Design the hand lever for a ball valve, 3,000 a year, used in wet rooms. It turns the spindle by 90° against 8 N m; the hand may need 150 N at most, at the middle of its hold. A PVC grip, 6 mm thick overall, will cover it from 30 mm off the spindle's axis to 1.5 mm past its tip.

Heights are from the valve's bore axis. The lever sits on the spindle's step at 35.5 mm, over flats 5 mm apart on an 8 mm round, under a 14.8 mm spring washer and an M8 nut.

Two posts rise to 37 mm beside a pad at 21 mm. At each end of the turn, one offers a stop face behind the spindle, 11 to 16.5 mm from its axis and 5.5 mm off the lever's centre line. The other stands beside the arm, 11 mm off that line.

Open, the lever lies along a hexagon whose corners reach 18.5 mm; fingers need 30 mm there.

Finger room gives the lever its crank. A straight arm would leave about 15 mm between grip and hexagon. Two 35° bends raise it by 15 mm, and the gap becomes 52 - 3 - 18.5 = 30.5 mm.

Its tip lies 104 mm from the spindle's axis, which puts the middle of the hold 68 mm from the spindle. The hand then needs 8 / 0.068 = 118 N, within the 150 N allowed.

The stop is a tab bent down from the same blank, so nothing is welded on. It is 11 mm wide and meets a post with either edge, 90° apart. It ends at 24 mm, 3 mm above the pad. The arm is 18 mm wide and passes the other post with 2 mm to spare.

Laser cutting makes outline and flatted hole in one go from 3 mm sheet of 304, which stands the wet. The force acts across the sheet's width: at the hole 8 N m gives about 48 MPa. Inside bend radii equal the thickness, and the flat between bends is long enough for the spring washer.

The part in OpenSCAD (millimetres):

```openscad
// Lever.

$fn = 96;

eps = 0.01;
SPINDLE_M = 8;
SPINDLE_FLATS = 5;
LEVER_Z = 35.5;
LEVER_T = 3;
LEVER_W = 18;
LEVER_HUB = 19;
LEVER_L = 104;
LEVER_KNEE = 15;
LEVER_RISE = 15;
LEVER_ANGLE = 35;
LEVER_ELBOW = LEVER_KNEE + LEVER_RISE / tan(LEVER_ANGLE);
TAB_W = 11;
TAB_X = -13;
TAB_END = 24;
BEND_R = 1.5 * LEVER_T;
BEND_STEPS = 24;

function arc(center, r, from, to) =
    [for (i = [0:BEND_STEPS])
        let (a = from + (to - from) * i / BEND_STEPS)
        center + r * [cos(a), sin(a)]];

// The lever's sheet line, from its stop tab to x = end, moved out by d from the middle.
function lever_line(end, d) =
    let (
        z = LEVER_Z + LEVER_T / 2,
        setback = BEND_R * tan(LEVER_ANGLE / 2)
    )
    concat(
        [[TAB_X - d, TAB_END]],
        arc([TAB_X + BEND_R, z - BEND_R], BEND_R + d, 180, 90),
        arc([LEVER_KNEE - setback, z + BEND_R], BEND_R - d, -90, LEVER_ANGLE - 90),
        arc([LEVER_ELBOW + setback, z + LEVER_RISE - BEND_R], BEND_R + d, 90 + LEVER_ANGLE, 90),
        [[end, z + LEVER_RISE + d]]
    );

function reversed(points) = [for (i = [len(points) - 1:-1:0]) points[i]];

module lever_sheet(end) {
    rotate([90, 0, 0])
        linear_extrude(2 * LEVER_HUB, center = true)
            polygon(concat(
                lever_line(end, LEVER_T / 2),
                reversed(lever_line(end, -LEVER_T / 2))
            ));
}

module lever_outline(tail, tip) {
    difference() {
        union() {
            hull() {
                circle(d = LEVER_W);
                translate([tip - LEVER_W / 2, 0])
                    circle(d = LEVER_W);
            }
            circle(d = LEVER_HUB);
            translate([tail, -TAB_W / 2])
                square([-tail, TAB_W]);
        }
        intersection() {
            circle(SPINDLE_M / 2 + 0.1);
            square([LEVER_HUB, SPINDLE_FLATS + 0.1], center = true);
        }
    }
}

intersection() {
    lever_sheet(LEVER_L + 1);
    linear_extrude(2 * LEVER_Z)
        lever_outline(-LEVER_HUB, LEVER_L);
}
```
